One fitting has to make every tube joint in a drone's landing gear: skid to leg, and leg to cross brace. All tubes are aluminium, 20 mm outside with a 1.2 mm wall. Datum: where the two axes cross, at right angles. One tube runs straight through along y; the other ends in the fitting, 13 mm from the datum along z. The gear is put together loose, screwed under the machine and only then fixed, so tubes must slide and turn until that moment. The legs lean 21 degrees, and a hard landing puts 280 N upright on each: 261 N along the leg into the fitting and 100 N across it. Mud, fertiliser and hosing are daily. Each machine takes eight; that makes 16,000 a year.

A split clamp meets the wish to slide first and hold later. At 16,000 a year I mould it in PA6-GF30, which is tough, doesn't corrode and flexes enough to close.

Both bores are moulded small and drilled to 20.1 mm, because a drafted bore would grip a tube only at one end. Lead-ins help the tubes in. The body is about 27 mm across, which leaves over 3 mm round each tube. It holds 34 mm of the through tube and 27 mm of the other, whose end lands on a seat at 13 mm, so the 261 N of a landing goes into a nylon ledge and not into friction.

One slit, 2 to 2.6 mm wide, opens the branch and runs on into the through bore. Two M3 screws, 16 mm to each side and 19 mm up, sit close to where the two tubes meet and draw both bores shut together. Two screws thus do the work of two separate clamps.

The part in CadQuery (millimetres):

```python
"""Tee."""

import math
import cadquery as cq

DRAFT = 1
SIDES = (1, -1)
LEG_D = 20
FITTING_D, FITTING_BORE, FITTING_LEAD = 27, LEG_D + 0.1, LEG_D + 1.3  # the clamps slide along their tubes until they are tightened
TEE_HALF, TEE_SEAT, TEE_REACH, TEE_SLIT, TEE_SLIT_END, TEE_LUG = 17, 13, 40, 2, 8, 5.5
TEE_SCREWS = [(s * 16, 19) for s in SIDES]


def lean(depth, angle):
    return abs(depth) * math.tan(math.radians(angle))


def make_tee():
    """One tube runs through along y, the other ends in the branch; two screws draw the slit shut on both."""
    bore, mouth = FITTING_BORE / 2, FITTING_LEAD / 2
    lead = mouth - bore

    run = cq.Workplane("XZ").circle(FITTING_D / 2).extrude(TEE_HALF, both=True)
    branch = cq.Workplane("XY").circle((FITTING_D - 0.6) / 2).extrude(TEE_REACH)
    lugs = (
        cq.Workplane("YZ")
        .center(0, TEE_SCREWS[0][1])
        .slot2D(2 * TEE_SCREWS[0][0] + 9, 9)
        .extrude(TEE_LUG, both=True, taper=DRAFT)
    )

    run_bore = (
        cq.Workplane("XY")
        .polyline([
            (0, -TEE_HALF),
            (mouth, -TEE_HALF),
            (bore, -TEE_HALF + lead),
            (bore, TEE_HALF - lead),
            (mouth, TEE_HALF),
            (0, TEE_HALF),
        ])
        .close()
        .revolve(360, (0, 0), (0, 1))
    )
    # a blind hole that ends in the drill's point
    branch_bore = (
        cq.Workplane("XZ")
        .polyline([
            (0, TEE_REACH),
            (mouth, TEE_REACH),
            (bore, TEE_REACH - lead),
            (bore, TEE_SEAT),
            (0, TEE_SEAT - lean(bore, 31)),
        ])
        .close()
        .revolve(360, (0, 0), (0, 1))
    )
    passage = (
        cq.Workplane("XY")
        .workplane(offset=TEE_SEAT)
        .circle((LEG_D - 4) / 2)
        .extrude(-TEE_SEAT, taper=DRAFT)
    )
    slit = (
        cq.Workplane("XY")
        .workplane(offset=TEE_REACH)
        .rect(TEE_SLIT + 0.6, 60)
        .extrude(TEE_SLIT_END - TEE_REACH, taper=0.55)
    )
    screws = cq.Workplane("YZ").pushPoints(TEE_SCREWS).circle(3.3 / 2).extrude(8, both=True)

    return (
        run.union(branch)
        .union(lugs)
        .cut(run_bore)
        .cut(branch_bore)
        .cut(passage)
        .cut(slit)
        .cut(screws)
    )


result = make_tee()
```
